This is the magnet body of a spring-applied 24 V brake, and it also carries the motor's rear bearing. Heights in mm from the wall it is screwed to; angles round the shaft.

- Wall: recess 70 H6, 4.8 deep. Four M6 screws through it on a 129 circle, at 45 degrees and quarter turns.
- Rear bearing, 62 outside, from -1 to 15. It must slide, and carries 3.2 kN.
- Steel armature, bore 71, outside 142, 0.2 from the pole face at 30.
- Ring coil of 850 turns, 30 W, needing 15 x 23 of section. Its leads leave through the wall at (28, -42).
- Nine springs, 9.5 across, 19 long when fitted, every 30 degrees on the 129 circle except at 60, 180 and 300. There, spacers 9 across are held by M5 screws.
- Lead ducts, 18 x 10, at 105 and 255 degrees, middle at radius 66.8.
- Surrounding bore: 143.
- 3,000 a year.

Mild steel carries the flux, and it gives the sliding bearing a harder seat than aluminium would. The body is turned from hollow bar. Pilot, back and the 62 mm bore are cut in one chucking, so the bearing runs true to the wall.

The coil's groove is 86 to 116 mm across and 23 mm deep. The 7 mm of back left behind it has π x 86 x 7 = 1,890 mm² for the flux. That matches the 1,850 mm² over which the inner pole faces the armature, so neither chokes the other.

The spring pockets are 10 mm across and 18.8 mm deep: with the 0.2 mm gap, that makes the fitted 19 mm. Counterbores of 9.1 mm, 3 mm deep, locate the spacers, so the brake's torque doesn't bend their M5 screws alone. Two notches in the rim clear the ducts by 0.6 mm. The pilot is 4.5 mm long and doesn't bottom in its recess.

CAD program (build123d, mm):

```python
"""Brake body. Its back lies on z = 0. Its bore is the rear bearing's seat, and its pilot centres that in the rear housing."""

import functools
import math
from build123d import *

CHAMFER = 0.5
TAP_DRILL = {4: 3.3, 5: 4.2, 6: 5, 8: 6.8, 12: 10.4}
REGISTER_PLAY = 0.01
REAR_BEARING = (30, 62, 16)
WINDOW_R, WINDOW, WINDOW_AT = 66.8, (18, 10), (105, 255)  # for the ducts of the phase leads and of the thermistors' leads
BRAKE_LEAD_AT = (28, -42)
LEAD_HOLE_D = 6
BRAKE_D, BRAKE_L, BRAKE_PCD, AIR_GAP = 142, 30, 129, 0.2
BRAKE_BORE = REAR_BEARING[1]  # the rear bearing slides in this steel, not in aluminium
BRAKE_PILOT_D, BRAKE_PILOT_L = 70, 4.5  # js6 in the rear housing's H6
BRAKE_COIL = (86, 116, 23)  # its groove: inside, outside, depth
SPACER_AT = (60, 180, 300)
SPRING_AT = tuple(a for a in range(0, 360, 30) if a not in SPACER_AT)
BRAKE_SCREW_AT = (45, 135, 225, 315)
BRAKE_THREAD, BRAKE_DRILLED = 14, 17.5
SPRING_L = 19
SPRING_POCKET_D = 10
SPACER_SEAT = (9.1, 3)
DUCT_ROOM = 0.6  # round the lead ducts
DOWN = (Align.CENTER, Align.CENTER, Align.MAX)


def tan(angle):
    return math.tan(math.radians(angle))


def turn(point, angle):
    c, s = math.cos(math.radians(angle)), math.sin(math.radians(angle))
    return point[0] * c - point[1] * s, point[0] * s + point[1] * c


def polar(radius, angles):
    return [turn((radius, 0), a) for a in angles]


def half_section(points):
    """A closed outline of (diameter, z), to revolve about z."""
    return Face(Wire.make_polygon([(d / 2, 0, z) for d, z in points]))


def ring_section(outside, inside, length, edge=0.0):
    if not edge:
        return half_section([(inside, 0), (outside, 0), (outside, length), (inside, length)])
    e = 2 * edge
    return half_section([(inside + e, 0), (outside - e, 0), (outside, edge), (outside, length - edge), (outside - e, length), (inside + e, length), (inside, length - edge), (inside, edge)])


@functools.cache
def tapped(size, thread, drilled):
    """A blind tapped hole along -z, with its drill's point."""
    core = TAP_DRILL[size]
    with BuildPart() as hole:
        revolve(half_section([(0, 0), (size, 0), (size, -thread), (core, -thread), (core, -drilled), (0, -drilled - core / 2 / tan(70))]), Axis.Z)
    return hole.part


def at(spots, z, down=False):
    """Places on the face at z, looking out of it."""
    return [Location((x, y, z), (180 if down else 0, 0, 0)) for x, y in spots]


def duct_notch(angle=0, reach=20):
    """Room for a lead duct in the brake's rim."""
    with BuildSketch() as notch:
        with PolarLocations(WINDOW_R - WINDOW[1] / 2 - DUCT_ROOM + reach / 2, 1, angle):
            RectangleRounded(reach, WINDOW[0] + 2 * DUCT_ROOM, WINDOW[1] / 2 + DUCT_ROOM)
    return notch.face()


BRAKE_SPIGOT_D = BRAKE_PILOT_D - REGISTER_PLAY
BRAKE_BACK = [(BRAKE_SPIGOT_D - 2 * CHAMFER, -BRAKE_PILOT_L), (BRAKE_SPIGOT_D, CHAMFER - BRAKE_PILOT_L), (BRAKE_SPIGOT_D, 0), (BRAKE_D - 2 * CHAMFER, 0), (BRAKE_D, CHAMFER)]
BRAKE_POLE = [(BRAKE_D, BRAKE_L - CHAMFER), (BRAKE_D - 2 * CHAMFER, BRAKE_L), (BRAKE_BORE + 2, BRAKE_L), (BRAKE_BORE, BRAKE_L - 1)]

inside, outside, depth = BRAKE_COIL
with BuildPart() as body:
    revolve(half_section([*BRAKE_BACK, *BRAKE_POLE, (BRAKE_BORE, -BRAKE_PILOT_L)]), Axis.Z)
    revolve(Pos(0, 0, BRAKE_L - depth) * ring_section(outside, inside, depth), Axis.Z, mode=Mode.SUBTRACT)
    extrude([duct_notch(a) for a in WINDOW_AT], amount=BRAKE_L, mode=Mode.SUBTRACT)
    with Locations(*at(polar(BRAKE_PCD / 2, SPRING_AT), BRAKE_L)):
        Cylinder(SPRING_POCKET_D / 2, SPRING_L - AIR_GAP, align=DOWN, mode=Mode.SUBTRACT)
    with Locations(*at(polar(BRAKE_PCD / 2, SPACER_AT), BRAKE_L)):
        add(tapped(5, BRAKE_THREAD, BRAKE_DRILLED), mode=Mode.SUBTRACT)
        Cylinder(SPACER_SEAT[0] / 2, SPACER_SEAT[1], align=DOWN, mode=Mode.SUBTRACT)
    with Locations(*at(polar(BRAKE_PCD / 2, BRAKE_SCREW_AT), 0, down=True)):
        add(tapped(6, BRAKE_THREAD, BRAKE_DRILLED), mode=Mode.SUBTRACT)
    with Locations(BRAKE_LEAD_AT):
        Hole(LEAD_HOLE_D / 2)

result = body.part
```
